Top slide of a microscope's sample stage: it travels ±25 mm in x and carries the turning platter with samples up to 200 g. It works in vacuum at 10⁻⁵ mbar, close under the lens, so keep it low.

All positions are from the sample point, x along the travel, z up.

- Below: two guide blocks with tops at z = −41, centred on y ±21, M2 threads 13 × 12 apart. Between them the drive nut, M2 at (0, ±5.5).
- Platter: its bearing sits in an insulating sleeve, Ø24.94 × 8, on the z axis, top at z = −27. A Ø30 worm wheel turns above it, from z = −24 to −18.
- Worm motor: Ø10, along x at y = 18.7, z = −21. Its M8 × 0.5 nose, 4 long, starts at x = −18.
- On z = −27: home sensor, 14 long, M2 at (−24.5, 0), outer end at x = −29.5; wire clamp, M2 at (−21, −22); contact post, M3 at (16.7, −19.9).

Make 60 a year.

Two things share the middle of this table: the platter's sleeve, and below it the screws that hold the drive nut. That sets the thickness of 14 mm. The sleeve's pocket takes 8. In the 6 mm below it the M2 heads bear on 3.5 mm of metal, stand 2 mm high and end 0.5 mm under the pocket's floor.

I mill it from 6061 plate, which is light and clean in vacuum, and bore the Ø25 pocket. The table is 60 wide, enough for both guide blocks. In x it runs from −30 to 22. The long side is there for the home sensor, which ends at −29.5.

The worm motor screws by its own nose into a lug 4 mm thick, as long as its thread. The lug is one with the table, so the worm keeps its distance from the wheel. It ends at z = −14, well below the sample.

The M3 hole for the contact post goes right through, so that no air is trapped under the post. So do the two M2 holes for the home sensor and the wire clamp: 6 mm of depth would hold their screws, but trap air under them. Drilled through all 14 mm, both come out beside the guide blocks and the nut, in the open.

The part in OpenSCAD (millimetres):

```openscad
// X table.

$fn = 96;
eps = 0.01;

x_slide = -49;  // height of the slide's origin
guide_y = 21;
guide_h = 8;
thick = 14;
block_holes = [for (x = [-6.5, 6.5], y = [-6, 6]) [x, y]];
nut_holes = [for (y = [-5.5, 5.5]) [0, y]];
table_screws = concat(
    [for (side = [-guide_y, guide_y], p = block_holes) [p[0], p[1] + side]],
    nut_holes
);
table_seat = 3.5;
sensor_hole = 9;
clamp_hole = [-5, 0];
table_top = -27;
turn_worm_y = 18.7;
turn_worm_z = -21;
turn_motor_x = -18;
platter_sleeve_d = 25;
wiper_r = 26;
wiper_angle = -50;
clear = 2.4;        // M2
counterbore = 4.3;  // M2 head

function polar(r, angle) = [r * cos(angle), r * sin(angle)];

module block(x0, x1, y0, y1, z0, z1, r = 0) {
    translate([x0, y0, z0])
        linear_extrude(z1 - z0)
            offset(r) offset(delta = -r)
                square([x1 - x0, y1 - y0]);
}

module drill(d, z0, z1, at = [[0, 0]]) {
    for (p = at)
        translate([p[0], p[1], z0])
            cylinder(d = d, h = z1 - z0);
}

// Counterbored screw holes: clear from z0 to the seat, room for the head from there to z1.
module sunk(z0, seat, z1, at) {
    drill(clear, z0 - eps, seat + eps, at);
    drill(counterbore, seat, z1 + eps, at);
}

// Tapped holes for a home sensor and a wire clamp. They go through, so that they trap no air.
module mounting_holes(depth) {
    rotate(180) translate([15.5, 0, table_top])
        drill(2, -depth, eps, [[sensor_hole, 0]]);
    translate([-26, -22, table_top]) rotate(180)
        drill(2, -depth, eps, [clamp_hole]);
}

module x_table() {
    difference() {
        union() {
            translate([0, 0, x_slide])
                block(-30, 22, -30, 30, guide_h, guide_h + thick, 3);
            block(turn_motor_x, turn_motor_x + 4, turn_worm_y - 7, turn_worm_y + 7,
                  table_top - 1, turn_worm_z + 7);
        }
        translate([0, 0, x_slide])
            sunk(guide_h, guide_h + table_seat, guide_h + thick, table_screws);
        drill(platter_sleeve_d, table_top - 8, table_top + eps);
        rotate([90, 0, 90])
            drill(8, turn_motor_x - eps, turn_motor_x + 4 + eps, [[turn_worm_y, turn_worm_z]]);
        mounting_holes(thick + eps);
        drill(3, table_top - thick - eps, table_top + eps, [polar(wiper_r, wiper_angle)]);
    }
}

x_table();
```
